Needed: 60,000 a year of the right half of a toy robot's blaster, a hollow body that holds a separate lit muzzle and is itself held in the robot's fist. From the elbow axis (y up the forearm, forward −x, halves meeting at z 0), the fist's front lies at x −16 with a slot 15.3 × 7.2 mm at y −78 and an 8.4 mm cross tube round (2, −78) that ends 1 mm inside this half, over a 5.5 mm boss; the muzzle's neck, 8.8 × 9 mm with catches 14 mm wide 2.4 mm behind its back face, sits at x −30, y −100, before it the muzzle is a cone that widens from 22 mm across to 28.4 mm at y −121, two lamp leads leave the fist at y −67.5, and the left half has screw tubes at (−32, −54) and (−39, −88). A child may push with 20 N at the muzzle's tip, y −162, or pull with 70 N.

The leads and the muzzle's catches have to be enclosed, which calls for two ABS mouldings that close like a clam.

The handle is a tongue that runs into the fist, half its 7 mm thickness on each side of the parting. An 8.7 mm hole takes the end of the fist's cross tube and the boss it meets, so the blaster cannot be pulled out. Beside the hole this half keeps (15 − 8.7) × 3.5 = 22 mm², which takes all of 70 N at 3.2 MPa.

The worst case is 20 N sideways at the tip: 20 × 84 = 1,700 N mm twists the tongue. Shared by two separate halves, that is about 16 MPa in shear, which ABS stands.

The end wall is 2 mm thick and has half of a 9.25 mm wide slot. It closes round the muzzle's neck and traps the catches, so the muzzle needs no screw. Two bosses with 2.1 mm pilots take the screws, and a half-round notch lets the leads in from the fist.

The model, in build123d:

```python
"""Blaster right."""

import math
from functools import cache
from build123d import *

WALL = 2
DRAFT = 0.7
PLAY = 0.2
SKIN, MIDDLE, ROOM = 0, -WALL / 2, -WALL
CUT = Mode.SUBTRACT
PILOT_D, PILOT_L, CLEAR_D, BOSS_D, WELL_D, TUBE_D = 2.1, 12, 2.9, 5.5, 5.7, 8.4
FLOOR, LIP = 1.8, 1
GRIP_AT, GRIP_W, GRIP_T, GRIP_WIRE_Y = (2, -78), 15, 7, -67.5
BARREL_X = -30
BLASTER_END = -100
BLASTER_SCREWS = [(-32, -54), (-39, -88)]


def rect(x0, y0, x1, y1, r=0):
    """An outline is a list of corners (x, y) or (x, y, radius)."""
    return [(x0, y0, r), (x1, y0, r), (x1, y1, r), (x0, y1, r)]


def centred(x, y, w, h, r=0):
    return rect(x - w / 2, y - h / 2, x + w / 2, y + h / 2, r)


def corners(outline, grow=0, flowing=False):
    """The outline moved out by grow: start, apex, end and weight of each corner's arc. A flowing outline curves from the middle of each side to the next."""
    if sum(a[0] * b[1] - b[0] * a[1] for a, b in zip(outline, outline[1:] + outline[:1])) < 0:
        outline = outline[::-1]
    spots, found = [Vector(p[0], p[1]) for p in outline], []
    for k, spot in enumerate(spots):
        before, after = (spot - spots[k - 1]).normalized(), (spots[(k + 1) % len(spots)] - spot).normalized()
        turn = math.atan2(before.cross(after).Z, before.dot(after))
        apex = spot + (before + after).normalized().cross(Vector(0, 0, 1)) * grow / math.cos(turn / 2)
        radius = outline[k][2] if len(outline[k]) > 2 else 0
        reach = max(radius + (grow if turn > 0 else -grow), 0.2) * math.tan(abs(turn) / 2) if radius else 0
        found.append((apex - before * reach, apex, apex + after * reach, math.cos(turn / 2)))
    if flowing:
        apexes = [c[1] for c in found]
        return [((apexes[k - 1] + p) / 2, p, (p + apexes[(k + 1) % len(apexes)]) / 2, 1) for k, p in enumerate(apexes)]
    return found


def contour(outline, z=0, grow=0):
    arcs, up, edges = corners(outline, grow), Vector(0, 0, z), []
    for (start, apex, end, weight), (onward, *_) in zip(arcs, arcs[1:] + arcs[:1]):
        if (end - start).length > 1e-6:
            edges.append(Edge.make_three_point_arc(start + up, ((start + end) / 2 + apex * weight) / (1 + weight) + up, end + up))
        edges.append(Edge.make_line(end + up, onward + up))
    return Wire(edges)


def block(outline, z0, z1, grow=0, draft=DRAFT):
    """The outline at z0, drawn to z1; it narrows on the way, or widens if the draft is negative."""
    return Solid.make_loft([contour(outline, z0, grow), contour(outline, z1, grow - abs(z1 - z0) * math.tan(math.radians(draft)))], ruled=True)


def tiers(outline, levels, grow=0):
    """The outline through levels (z, inset)."""
    return Solid.make_loft([contour(outline, z, grow - inset) for z, inset in levels], ruled=True)


def pin(x, y, d, z0, z1, draft=DRAFT):
    """A round pin of diameter d at z0, drawn to z1."""
    base, height = Plane((x, y, z0), x_dir=(0.6, 0.8, 0), z_dir=(0, 0, z1 - z0)), abs(z1 - z0)
    if not draft:
        return Solid.make_cylinder(d / 2, height, base)
    return Solid.make_cone(d / 2, d / 2 - height * math.tan(math.radians(draft)), height, base)


def across_x(d, x0, x1, y=0, z=0):
    return Solid.make_cylinder(d / 2, abs(x1 - x0), Plane((min(x0, x1), y, z), x_dir=(0, 0, -1), z_dir=(1, 0, 0)))


def under(shapes, *bodies):
    """The shapes without what stands above the parting outside the bodies: bosses and ribs that end inside a wall."""
    beyond = Solid.make_box(600, 600, 100, Plane((-300, -300, 0))).cut(*bodies)
    return [solid for shape in shapes for solid in shape.cut(beyond).solids()]


def bosses(places, tip, root=45):
    """Bosses with pilot holes, from their tips up to the wall."""
    return [pin(x, y, BOSS_D, tip, root, -0.55).cut(pin(x, y, PILOT_D, tip - 1, tip + PILOT_L, 0.55)) for x, y in places]


def tubes(places, tip, root=45):
    """Screw tubes that take the other half's bosses, whose tips lie at tip, in a socket."""
    return [pin(x, y, TUBE_D, tip - LIP, root, -0.55).cut(pin(x, y, BOSS_D + PLAY, tip, tip - 2 * LIP, -2), pin(x, y, CLEAR_D, tip - 1, root + 1, 0)) for x, y in places]


def wells(places, tip):
    return [pin(x, y, WELL_D, tip + FLOOR, 50, -0.55) for x, y in places]


BLASTER = [(-17.2, -43, 3), (-17.2, BLASTER_END, 2), (-46, BLASTER_END, 2), (-46, -52, 4), (-36, -43, 3)]


def blaster_bodies(grow):
    return [tiers(BLASTER, [(0, 0), (7.5 + grow / 2, 0.15), (11 + grow, 1.7)], grow)]


def blaster_notches():
    return [block(centred(BARREL_X, BLASTER_END + 1, 9.25, 6), -1, 4.6, draft=0.55), across_x(3, -21, -16, GRIP_WIRE_Y)]


def grip_tongue():
    return block(rect(-18.5, GRIP_AT[1] - GRIP_W / 2, GRIP_AT[0] + 8, GRIP_AT[1] + GRIP_W / 2, 1), 0, GRIP_T / 2, draft=0.55).cut(pin(*GRIP_AT, TUBE_D + 0.3, -1, 5, -0.55))


def blaster_half(screwed):
    with BuildPart() as blaster:
        add(blaster_bodies(SKIN))
        add(tiers(rect(-48.3, -101, -44.5, -64, 1.2), [(0, 0), (5.5, 0.1), (7, 0.9)]))  # rail
        add(tiers(rect(-48.8, -120.5, -45, -97, 1.2), [(0, 0), (8, 0.1), (9.5, 0.9)]))  # hood over the muzzle's cone
        add(tiers([(-45, -50, 1), (-45, -64, 1), (-50, -62, 1), (-50, -54, 1)], [(0, 0), (3.5, 0.1), (4.5, 0.8)]))  # sight
        add([block(centred(x, -72, 2, 20), 10, 11.8, draft=5) for x in (-23, -27, -31)])
        add(grip_tongue())
        add(blaster_bodies(ROOM), mode=CUT)
        add(under(tubes(BLASTER_SCREWS, 0) if screwed else bosses(BLASTER_SCREWS, 0), *blaster_bodies(MIDDLE)))
        add(blaster_notches() + wells(BLASTER_SCREWS, 0) * screwed, mode=CUT)
    return blaster.part


@cache
def make_blaster_right():
    return mirror(blaster_half(False), Plane.XY)


result = make_blaster_right()
```
